Needed: the shaft that joins the hand crank of a noodle machine to its pinion. Positions are from the middle of the machine, with the crank on the right.

- Runs in two bushes, bore 14 mm, from 83 to 93 mm on each side. End play about 0.3 mm each way.
- Pinion: bore 14 mm, from 93.3 to 113 mm on the right, with a 4 mm cross hole at 98 mm. Its inner end runs against the bush.
- Crank: a blind 14 mm bore from 119 to 140 mm. A 5.2 mm slot across its hub ends in a round seat centred at 126 mm, through which the crank has to drive the shaft. An M6 set screw in the hub, at 132 mm, bears on the shaft and keeps the crank on.
- Worst load: 150 N on a grip 160 mm from the axis and 184 mm from the middle. It gives 24 N m, and 1,700 N on the pinion at 107 mm.
- The shaft must enter from the right through both bushes.
- Indoors, flour dust, wiped. 20,000 a year.

One diameter suits all four bores, so the shaft is a plain C45 bar ground centreless to 13.94 mm. It slides in from the right with nothing to stop it. Zinc plating keeps the exposed part from rusting.

The pinion's hub is the stop on one side. On the left a groove for a 12 mm E-clip begins at 93.3 mm, which leaves the 0.3 mm play. The right end stops at 139 mm, 1 mm short of the crank's bore bottom.

Two drilled holes take spring pins: 4 mm at 98 mm for the pinion and 5 mm at 126 mm for the crank's slot. They stand 60 degrees apart.

The pinion's hole is the weakest section. There the moment is 1,700 x 9 + 150 x 86 = 28 N m. The hole halves the section's bending strength to about 136 mm³, so the bending stress is about 207 MPa, or about 230 MPa together with the twist. C45 yields above 340 MPa.

CAD program (CadQuery, mm):

```python
"""Crank shaft."""

import cadquery as cq

RUN = 0.06
BREAK = 0.5
CLIPS = {12: (23, 1.3), 8: (16, 1)}  # DIN 6799 groove: outside, thickness
CLIP = 12
CLIP_PLAY = 0.05
CLIP_END = 3
END_PLAY = 0.3
CRANK_SHAFT_D, CRANK_SHAFT_END = 14, 139
CRANK_BUSH_L = 10
CRANK_BUSH_X = 83
DRIVE_PIN_D = 5
DRIVE_PIN_X = 126
PINION_PIN_D, PINION_PIN_X, PINION_TURN = 4, 98, -60
CRANK_SHOULDER = CRANK_BUSH_X + CRANK_BUSH_L + END_PLAY
SHAFT_PINS = [(PINION_PIN_D, PINION_PIN_X, PINION_TURN), (DRIVE_PIN_D, DRIVE_PIN_X, 0)]

d = CRANK_SHAFT_D - RUN
width = CLIPS[CLIP][1] + CLIP_PLAY

result = (
    cq.Workplane("XY", origin=(0, 0, -CRANK_SHOULDER - CLIP_END))
    .circle(d / 2)
    .extrude(CLIP_END - width)
    .faces(">Z")
    .workplane()
    .circle(CLIP / 2)
    .extrude(width)
    .faces(">Z")
    .workplane()
    .circle(d / 2)
    .extrude(CRANK_SHOULDER + CRANK_SHAFT_END)
    .faces("<Z or >Z")
    .edges()
    .chamfer(BREAK)
)

for pin_d, z, turn in SHAFT_PINS:
    pin = (
        cq.Workplane("YZ", origin=(0, 0, z))
        .circle(pin_d / 2)
        .extrude(CRANK_SHAFT_D, both=True)
        .rotate((0, 0, 0), (0, 0, 1), turn)
    )
    result = result.cut(pin)
```
